A drone's camera gimbal hangs partly ahead of the nose, and this part joins it to the nylon belly shell. Take the gimbal's vertical axis as datum, with y to the rear. The shell's flat underside begins at y 3 and has M3 inserts at (±40, 22) and (±22, 38). The gimbal hangs on four posts with M3 threads at (±29, ±10). Their screws go in from above, and the shell has 7 mm holes at (±29, 10) for the heads of the rear pair. Its leads come down through a slot in the shell, 22 × 6 mm, centred at (0, 34), and must not chafe. The gimbal weighs 0.4 kg, and a hard landing makes that about 63 N. Another plate begins at y 52. Build 100 a year, as light as practical.

A flat plate can do all of this, since inserts and posts meet it on parallel faces. The landing load acts about 22 mm ahead of the first pair of inserts: 63 × 22 = 1.4 N m. Across the 86 mm left there between the holes, a 2 mm plate sees about 24 MPa. Phenolic laminate carries that at about half the weight of aluminium, and it is routed and drilled from sheet.

The outline follows the screws. It is 70 mm wide round the posts, widens to 92 mm for the outer inserts and narrows again to the rear, where it ends at y 44, 8 mm short of the next plate. Corners are rounded to 4 or 5 mm, which a router cuts easily. All eight screw holes are 3.2 mm.

The lead slot is 24 × 8 mm, 1 mm larger all round than the shell's, so the leads touch only the nylon edge and never the laminate.

The model, in OpenSCAD:

```openscad
// Gimbal bracket.

$fn = 96;

M3_FREE = 3.2;
PLATE = 2;
GIMBAL_POSTS = [for (a = [1, -1], b = [1, -1]) [a * 29, b * 10]];
BRACKET_SCREWS = [[40, 22], [-40, 22], [22, 38], [-22, 38]];
GIMBAL_WIRE_Y = 34;
GIMBAL_WIRE_SLOT = [22, 6];
eps = 0.01;

function unit(v) = v / norm(v);

// The arc that rounds the corner p = [x, y, radius] between its neighbours.
function corner(before, p, after) =
    let (
        here = [p[0], p[1]],
        a = unit([before[0], before[1]] - here),
        b = unit([after[0], after[1]] - here),
        half_angle = acos(a * b) / 2,
        centre = here + unit(a + b) * p[2] / sin(half_angle),
        first = here + a * p[2] / tan(half_angle) - centre,
        start = atan2(first[1], first[0]),
        turn = -sign(cross(a, b)) * (180 - 2 * half_angle),
        steps = ceil($fn * abs(turn) / 360)
    )
    [for (i = [0 : steps])
        centre + p[2] * [cos(start + turn * i / steps), sin(start + turn * i / steps)]];

// A face through corners [x, y, radius].
module outline(points) {
    n = len(points);
    polygon([for (k = [0 : n - 1])
        each corner(points[(k + n - 1) % n], points[k], points[(k + 1) % n])]);
}

module slot_overall(length, width) {
    hull()
        for (side = [-1, 1])
            translate([side * (length - width) / 2, 0])
                circle(d = width);
}

half = [[35, -16, 5], [35, 8, 5], [46, 18, 4], [46, 27, 4], [26, 44, 4]];

module bracket() {
    difference() {
        linear_extrude(PLATE)
            outline(concat(half, [for (k = [len(half) - 1 : -1 : 0]) [-half[k][0], half[k][1], half[k][2]]]));

        for (p = concat(GIMBAL_POSTS, BRACKET_SCREWS))
            translate([p[0], p[1], -eps])
                cylinder(d = M3_FREE, h = PLATE + 2 * eps);

        // wider than the shell's slot, so that the leads touch only nylon
        translate([0, GIMBAL_WIRE_Y, -eps])
            linear_extrude(PLATE + 2 * eps)
                slot_overall(GIMBAL_WIRE_SLOT[0] + 2, GIMBAL_WIRE_SLOT[1] + 2);
    }
}

bracket();
```
